- Yearly need: 60,000.
- Eating fork that folds into a slot 1.9 mm wide, on a 2.9 mm pivot pin. It also lifts crown caps, 32 mm across and 6 mm high.
- Datum: pivot centre; handle toward +x, its back +y; fork opens toward −x.
- Backspring: flat underside at y 4.5 from x −6.3 to 19, end face at x −6.3 up to y 8.7, about 125 N, may rise 1.5 mm.
- Two 5 mm stud heads lie in the slot at (26,0.2). While the fork is shut they must not be able to move to (22,0.2); with it open they must be free to.
- Shut, all points stay above the handle's belly, y −9.3 at x 85.
- 30 N pressed down on the tips.
- Washed by hand, used wet.

One feature can serve two needs here. The hook that goes under a cap's skirt also lands about 0.4 mm in front of the stud heads when the fork is shut, and blocks them. The neck is bowed to pass round the heads, and it bears on the cap's top when lifting. The throat between them is 6.6 mm high, for the 6 mm skirt.

The fork stays flat, so that it enters its slot: 420 stainless, blanked, hardened to 52 HRC and ground to 1.8 mm. The neck is about 4 mm wide at the throat, where 30 N at the tips gives 30 × 64/2.16 ≈ 890 MPa, within what this steel carries.

The square tang, with flats 4.5 mm from the pivot, works against the spring. The kick lets the fork turn 172°, which brings the outer point about 1 mm inside the belly. The three tines are 21 mm long, with round roots, and are ground down to 0.66 mm at the tips.

The part in CadQuery (millimetres):

```python
"""Fork."""

from math import cos, radians, sin, tan
import cadquery as cq

LENGTH = 101.6
BACK = [(0.7, 7.2), (15, 8.1), (35, 9.3), (56, 10), (75, 9.4), (88, 8), (95, 6.4), (100, 2.3), (LENGTH, -3), (99.7, -8), (95.5, -11.3)]
END_PIN = (2.9, 3, 4.2)
PIVOT = (7, -1.5)
HALF_STOP = 88.7
FORK_SWING = 172  # so far that all three points lie between the liners
TOOL_T = 1.8
SPINE = 8.6
TANG_FLAT, TANG_R, TANG_HOLLOW = 4.5, 0.8, 0.3
SHOULDER, TANG_RELIEF = (BACK[0][0] - PIVOT[0], 3.9), (-5, -4.4)
FORK_BACK = [(-16, 8.4), (-28, 7.8), (-37, 5.5), (-45, 1.4), (-51, 0.5), (-63.5, 1.3), (-75, -0.2), (-85.8, -3.7)]
FORK_FRONT = [(-83.5, -14.8), (-72, -13.4), (-60, -10.3), (-48, -5.6), (-40, -0.3), (-32, 3), (-21, 4.3)]
HOOK = [(-17.8, 3.2), (-16.7, 0.7), (-18, -1.8), (-20.3, -2.6), (-21.9, -2.3)]
HOOK_TIP, FORK_KICK = [HOOK[-1], (-22.8, -3.4), (-21.8, -4.9)], (-16.5, -12.5)
TINE_ROOT, TINE_SLANT, TINE_L = (-64.5, -5), 11.7, 21
GAP_AT, GAP_W, TINE_PITCH, TINE_TIP = 3, 2, 5.3, 0.7
POINT_T, POINT_ANGLE = 0.6, 4


def kick(xs, swing):
    """The points of a tool's underside that land on the spring and stop the tool when it is shut."""
    return [(x, (TANG_FLAT - x * sin(radians(swing))) / cos(radians(swing))) for x in xs]


TANG_CORNERS = [(SHOULDER, 1.6), (TANG_RELIEF, 5)]


def cam_corner(first, second):
    """The ends of the corner between the flats on which the spring lies at these two angles of the tool."""
    reach = (TANG_FLAT - TANG_R) / cos(radians(first - second) / 2)
    middle = radians(first + second) / 2
    return [
        (reach * sin(middle) + TANG_R * sin(radians(angle)), reach * cos(middle) + TANG_R * cos(radians(angle)))
        for angle in (first, second)
    ]


TINES = cq.Plane(
    origin=(*TINE_ROOT, 0),
    xDir=(cos(radians(180 + TINE_SLANT)), sin(radians(180 + TINE_SLANT)), 0),
    normal=(0, 0, 1),
)

# over the kick, the three flats (shut, half stop, open) and the shoulder, then round the fork
shut, opened = cam_corner(FORK_SWING, HALF_STOP), cam_corner(HALF_STOP, 0)
kick_points = kick(FORK_KICK, FORK_SWING)
fork = (
    cq.Workplane("XY")
    .moveTo(*HOOK_TIP[-1])
    .lineTo(*kick_points[0])
    .lineTo(*kick_points[1])
    .lineTo(*TANG_RELIEF)
    .lineTo(*shut[0])
    .radiusArc(shut[1], -TANG_R)
    .sagittaArc(opened[0], TANG_HOLLOW)
    .radiusArc(opened[1], -TANG_R)
    .lineTo(*SHOULDER)
    .lineTo(SHOULDER[0], SPINE)
    .lineTo(*FORK_BACK[0])
    .spline(FORK_BACK[1:], includeCurrent=True)
    .lineTo(*FORK_FRONT[0])
    .spline(FORK_FRONT[1:] + HOOK, includeCurrent=True)
    .threePointArc(HOOK_TIP[1], HOOK_TIP[2])
    .close()
    .extrude(TOOL_T / 2, both=True)
)
for point, radius in [*TANG_CORNERS, *zip(kick_points, (6, 20))]:
    fork = fork.edges(cq.selectors.NearestToPointSelector((*point, 0))).fillet(radius)

fork = fork.cut(cq.Workplane("XY").circle(END_PIN[1] / 2).extrude(TOOL_T, both=True))

for side in (1, -1):
    gap = (
        cq.Workplane(TINES)
        .moveTo(0, side * (GAP_AT - GAP_W / 2))
        .lineTo(TINE_L, side * TINE_TIP / 2)
        .lineTo(TINE_L, side * (TINE_PITCH - TINE_TIP / 2))
        .lineTo(0, side * (GAP_AT + GAP_W / 2))
        .tangentArcPoint((0, side * (GAP_AT - GAP_W / 2)), relative=False)
        .close()
        .extrude(TOOL_T, both=True)
    )
    fork = fork.cut(gap)

# the tines are ground thin toward their tips
root_t = POINT_T + 2 * LENGTH * tan(radians(POINT_ANGLE))
taper = (
    cq.Workplane(TINES)
    .transformed(rotate=(90, 0, 0))
    .moveTo(TINE_L, -POINT_T / 2)
    .lineTo(TINE_L, POINT_T / 2)
    .lineTo(TINE_L - LENGTH, root_t / 2)
    .lineTo(TINE_L - LENGTH, -root_t / 2)
    .close()
    .extrude(LENGTH / 2, both=True)
)

result = fork.intersect(taper)
```
